A chiller's evaporator is a flat steel heat exchanger that runs at -5 °C or below in a 30 °C room. Its front face must not drip, as the cabinet has no drip tray. Design the cover for that face. Positions are from the face's centre.
- The face is 76 × 190 mm with 18 mm corners. A foam band round the edge stands 10 mm forward of it and forms a recess of the same outline.
- Four pipes come out 20 mm to either side, 77 mm up and down. The two on one side are 13 mm across. On the other, the upper is 11.3 mm and the lower 8.2 mm; these two are already brazed to their lines when the cover goes on.
- Each pipe has its own foam sleeve, at least 22 mm across, which butts against the cover.
- Two 6 mm sensor bulbs come out on the centreline, 33 and 51 mm down. They are pushed in after the cover is on and end 10 mm forward of the face; a thin tube runs on from each.
- No load. 3,000 a year.

Heat is not the main reason for this cover. Bare, the face would take in only about 8 W/m²K × 0.0142 m² × 35 K = 4 W. But it would collect water from the air all day and drip through the cabinet onto the bench.

A flat piece of 10 mm foam stops that in all but damp air, and its front comes level with the edge band. At 0.036 W/mK, and with the steel at -5 °C, its surface would be about 19 °C in still 30 °C air, dry up to about 50% humidity. The condenser's fan runs whenever the compressor does and blows warmer air past it: at 38 °C the surface is near 25 °C, dry up to about 70% humidity in the room. Steel at -15 °C would lower these two limits to about 43% and 60%. In a damper room the pad will sweat, and how soon it drips is still to be tried. It is cut with a steel-rule die, which makes outline, holes and slits in one stroke and costs little at this volume.

The pad is 77 × 191 mm with 18.5 mm corners, 0.5 mm larger all round than the recess, so that the soft foam presses against the band. A pad 0.5 mm smaller all round would drop in more easily, but the slot would leave cold steel open to the air, and water would run out of it.

All four pipe holes are 13 mm. They fit the two larger pipes closely. Round the thinner ones a gap of up to 2.4 mm remains, but the pipes' sleeves are at least 22 mm across and cover it. The two holes for the bulbs are 7 mm, so the 6 mm bulbs slide through easily. But the 0.5 mm gap round them and their cold ends would stay bare, and drip. So once the bulbs are in, a 26 × 44 mm piece of the same foam with round ends is glued over both, slit for their tubes. It keeps 10 mm of foam between the bulbs and the air on every side, as much as the pad has over the steel.

With plain holes, the pad couldn't go over the two thinner pipes, which are already brazed to their lines. The die therefore cuts a slit from each of their holes to the nearest long edge, 12 mm away. The recess is 1 mm shorter than the pad, and so presses the slits shut. The model below shows them 0.2 mm wide, and has the piece over the bulbs in its place.

CAD program (OpenSCAD, mm):

```openscad
// Evaporator pad. The origin is the middle of its back, which lies on the steel; +y points down.

$fn = 96;

EVAP_Y = 58;
EVAP_Z = 348;
EVAP_W = 76;
EVAP_H = 190;
FOAM = 10;
WATER_Y = EVAP_Y - 20;
GAS_Y = EVAP_Y + 20;
LOW_Z = EVAP_Z - 77;
HIGH_Z = EVAP_Z + 77;
WELLS = [for (v = [26, 44]) LOW_Z + v];
WELL_D = 6;
BARB = 13;
SLIT = 0.2;  // a knife cut, which has no width in the foam
eps = 0.01;

module holes(d, depth, places) {
    for (p = places)
        translate([p[0], p[1], -eps])
            cylinder(d = d, h = depth + 2 * eps);
}

// Rectangle with corners of radius r.
module pad(w, h, r, depth) {
    linear_extrude(depth)
        offset(r = r)
            square([w - 2 * r, h - 2 * r], center = true);
}

// Cuts from these places to the edge at +x, to let the foam go round a pipe or tube.
module slits(depth, places) {
    for (p = places)
        translate([p[0], p[1] - SLIT / 2, -eps])
            cube([EVAP_W, SLIT, depth + 2 * eps]);
}

// The piece over the bulbs, glued on once they are in.
translate([0, 0, FOAM])
    difference() {
        hull()
            for (z = WELLS)
                translate([0, EVAP_Z - z, 0])
                    cylinder(d = WELL_D + 2 * FOAM, h = FOAM);
        slits(FOAM, [for (z = WELLS) [0, EVAP_Z - z]]);
    }

difference() {
    pad(EVAP_W + 1, EVAP_H + 1, 18.5, FOAM);  // pressed into the recess
    holes(BARB, FOAM, [for (y = [WATER_Y, GAS_Y], z = [LOW_Z, HIGH_Z]) [y - EVAP_Y, z - EVAP_Z]]);
    holes(WELL_D + 1, FOAM, [for (z = WELLS) [0, EVAP_Z - z]]);
    slits(FOAM, [for (z = [LOW_Z, HIGH_Z]) [GAS_Y - EVAP_Y, z - EVAP_Z]]);  // for the two brazed pipes
}
```
